- Opens both jaws of a miniature air gripper when the air is vented, and pushes the pistons home through them.
- Datum: the arbor's axis; x across, y away from the jaw tips, z up from the gripper's back.
- Arbor 7 mm in diameter; pocket round it 5 mm in radius, reaching 8.1 mm toward the tips. Floor at z 4, cover at z 9.3.
- Jaws: z 3 to 7, turning about (±6.3, -2.3). Open, their inner seats pass 4.9 mm from the axis, leaning 16.5° so that they converge toward the tips. Each swings 12.5° inward to close.
- Torque on each jaw: at least 0.04 N m open, at most 0.1 N m closed.
- Damp mould room, -20 to +80 °C.
- It goes in from above, after the jaws. 1,500 a year.

One torsion spring can load both jaws from the middle, with a leg on each. Damp air suggests stainless spring wire, coiled and bent.

The height of 5.3 mm sets the coil. With 0.9 mm wire at 0.94 pitch, 4.6 turns stand 5.2 mm high. The mean radius of 4.2 leaves 0.25 mm round the arbor. Closing winds the coil 26° further and takes about 0.07 of that.

This coil gives about 0.87 N mm a degree. Wound 62° with the jaws open, it makes 54 N mm, or 9 N at the end of a 6 mm leg. That end bears 5.4 mm from the jaw's pivot, which gives 0.05 N m. Closed, the jaw sees about 0.09.

The lower leg lies level with the jaws and bears on one directly. The upper leg leaves the coil above them, so its end turns down in a 1.8 mm bend and a short peg, which reaches the other jaw's seat.

The model, in CadQuery:

```python
"""Return spring. Torsion spring as fitted. The lower leg bears on the right jaw; the upper one reaches down to the left jaw.

z = 0 is the middle of the lower leg's wire, 4.45 above the gripper's back.
"""

from math import asin, atan2, cos, degrees, hypot, radians, sin
import cadquery as cq

PIVOT_X, PIVOT_Y = 6.3, -2.3
SWING = 12.5  # from open until the teeth meet
JAW_WAIST = 1.8  # pivot to both inner faces
SEAT_FACE_ANGLE = 29
WIRE_D = 0.9
COIL_R, COIL_PITCH, FULL_COILS = 4.2, 0.94, 4
LEG_L, PEG_BEND_R, PEG_L = 6, 1.8, 1.8


def polar(r, angle):
    return cq.Vector(r * cos(radians(angle)), r * sin(radians(angle)), 0)


def mirrored(point):
    return cq.Vector(-point.x, point.y, 0)


SEAT_ANGLE = SEAT_FACE_ANGLE - SWING
SEAT_DISTANCE = cq.Vector(PIVOT_X, PIVOT_Y, 0).dot(polar(1, -SEAT_ANGLE)) - JAW_WAIST
LEG_ANGLE = SEAT_ANGLE - degrees(asin((SEAT_DISTANCE - WIRE_D / 2) / hypot(COIL_R, LEG_L)) - atan2(COIL_R, LEG_L))
WRAP = 360 * FULL_COILS + 180 + 2 * LEG_ANGLE
COIL_H = COIL_PITCH * WRAP / 360
LEG_END = polar(COIL_R, -LEG_ANGLE) + polar(LEG_L, -LEG_ANGLE - 90)

helix = cq.Wire.makeHelix(COIL_PITCH, COIL_H, COIL_R)
coil = helix.rotate(cq.Vector(0, 0, 0), cq.Vector(0, 0, 1), -LEG_ANGLE).Edges()[0]
coil_start, coil_end = coil.startPoint(), coil.endPoint()
upper_dir = polar(1, LEG_ANGLE - 90)
knee_start = coil_end + upper_dir * (LEG_L - PEG_BEND_R)
knee_end = mirrored(LEG_END) + cq.Vector(0, 0, COIL_H - PEG_BEND_R)

lower = cq.Edge.makeLine(LEG_END, coil_start)
upper = cq.Edge.makeLine(coil_end, knee_start)
knee = cq.Edge.makeTangentArc(knee_start, upper_dir, knee_end)
peg = cq.Edge.makeLine(knee_end, knee_end - cq.Vector(0, 0, PEG_L))
wire = cq.Wire.assembleEdges([lower, coil, upper, knee, peg])

result = (
    cq.Workplane(cq.Plane(origin=LEG_END, normal=coil_start - LEG_END))
    .circle(WIRE_D / 2)
    .sweep(wire, transition="transformed")
)
```
